- Forms the outer wall and roof over the two left wheels of a 450 kg hand-pushed truck.
- Datum: x outward from the truck's middle, y rearward from its front, z from the floor.
- Wheels: 160 mm across, 32 mm wide, centred at x 406. Their fixed 20 mm axles are at z 80, y 111 and 514, with a head that bears on the outer wall's outside at x 432.
- The truck's side plate has its outer face at x 380 and ends at y 435. An inner wall 4 mm thick lies on it, up to z 186, from y 18 to 650.
- A post for a shutter rail stands on the roof at z 190, with two M8 bolts at x 402, y 556 and 584. The shutters load the rail with 200 N.
- On an uneven floor one wheel may carry 2.2 kN, half of it on the outer wall.
- 600 a year, used indoors.

Wall and roof are one sheet of 4 mm S235 with a single bend, so no weld lies at the corner that carries the wheel load. Laser and press brake suit 600 a year without special dies.

The wall is 130 mm high and leaves 6 mm beside the wheel; the roof's underside clears the wheel's top by 26 mm. The roof reaches in to the side plate and rests on the inner wall. The outer wall's 1.1 kN acts 46 mm from that wall. Spread over the 417 mm along the case, it bends the roof with a mean of 1100 × 46 / (417 × 4² / 6) = 46 MPa. But the rear axle lies 288 mm behind the middle of that length, and with nothing else between the walls the stiff outer wall would bend the roof where the case ends, at y 435, with about 46 × (1 + 6 × 288 / 417) = 237 MPa. That is the yield strength of S235, and would leave no margin there.

So a 4 mm cross plate stands under the roof at y 415, 17 mm ahead of the rear wheel: 44 mm wide, 126 mm high and notched clear of the bend. It is welded to the outer wall on the bench, and to the inner wall from below before the wheels go in. The outer wall then pivots on this plate, and the roof bends most at its front end, 397 mm ahead of it. The front wheel's load, 304 mm ahead, gives 3 × 1100 × 46 × 304 / (397² × 4² / 6) = 110 MPa there, under half the yield strength; the rear wheel's, 99 mm behind, gives 36 MPa.

The sheet runs on to y 650, to carry the rear axle and, by two 9 mm holes, the rail post.

The axle holes are reamed to 20.2 mm after welding, in line with the inner wall's. The wall also has rows of 6 mm holes and two of 18 mm, and its lower rear corner is cut away.

The model, in CadQuery:

```python
"""Left wheel carrier: the right one mirrored, so that it lies at x -432 to -380."""

import cadquery as cq


def grid(us, vs):
    return [(u, v) for u in us for v in vs]


WALL = 4
CASE_X = 380
WHEEL_D = 160
AXLE_D = 20
AXLE_Y = (111, 514)
AXLE_Z, AXLE_HOLE = WHEEL_D / 2, AXLE_D + 0.2
CARRIER_W, CARRIER_Y, CARRIER_Z = 52, (18, 650), (60, 190)
CARRIER_HOLES, CARRIER_TOP_HOLE_Y = grid((28, 52, 190, 212, 251, 286, 312, 348, 373), (101, 133)) + grid([612], (122, 162)), 210
WHEEL_X = CASE_X + CARRIER_W / 2
POST_X, POST_BOLT_Y = 402, (556, 584)
CROSS_Y, CROSS_NOTCH = (413, 417), 8  # the cross plate's faces, and its corner cut clear of the bend


def make_right_wheel_carrier():
    outer, (low, high) = CASE_X + CARRIER_W, CARRIER_Z
    front, rear = CARRIER_Y
    middle = (front + rear) / 2
    inner = outer - WALL

    carrier = (
        cq.Workplane("XZ", origin=(0, front, 0))
        .polyline([
            (outer, low), (outer, high), (CASE_X, high),
            (CASE_X, high - WALL), (inner, high - WALL), (inner, low),
        ])
        .close()
        .extrude(front - rear)
        .edges(cq.selectors.NearestToPointSelector((inner, middle, high - WALL)))
        .fillet(WALL)
        .edges(cq.selectors.NearestToPointSelector((outer, middle, high)))
        .fillet(2 * WALL)
    )

    # Welded between outer and inner wall, it keeps the rear wheel's load off the roof
    cross_plate = (
        cq.Workplane("XZ", origin=(0, CROSS_Y[0], 0))
        .polyline([
            (CASE_X + WALL, low), (inner, low), (inner, high - WALL - CROSS_NOTCH),
            (inner - CROSS_NOTCH, high - WALL), (CASE_X + WALL, high - WALL),
        ])
        .close()
        .extrude(CROSS_Y[0] - CROSS_Y[1])
    )

    side = cq.Workplane("YZ", origin=(inner, 0, 0))
    top = cq.Workplane("XY", origin=(0, 0, high - WALL))
    return (
        carrier
        .union(cross_plate)
        .cut(side.moveTo(593, low).lineTo(rear, low).lineTo(rear, 95).lineTo(593, 95).close().extrude(WALL))
        .cut(side.pushPoints(grid(AXLE_Y, [AXLE_Z])).circle(AXLE_HOLE / 2).extrude(WALL))
        .cut(side.pushPoints(grid((249, 392), [92])).circle(18 / 2).extrude(WALL))
        .cut(side.pushPoints(CARRIER_HOLES).circle(6 / 2).extrude(WALL))
        .cut(top.pushPoints([(WHEEL_X, CARRIER_TOP_HOLE_Y)]).circle(6 / 2).extrude(WALL))
        .cut(top.pushPoints(grid([POST_X], POST_BOLT_Y)).circle(9 / 2).extrude(WALL))
    )


part = make_right_wheel_carrier()

result = part.mirror("YZ")
```
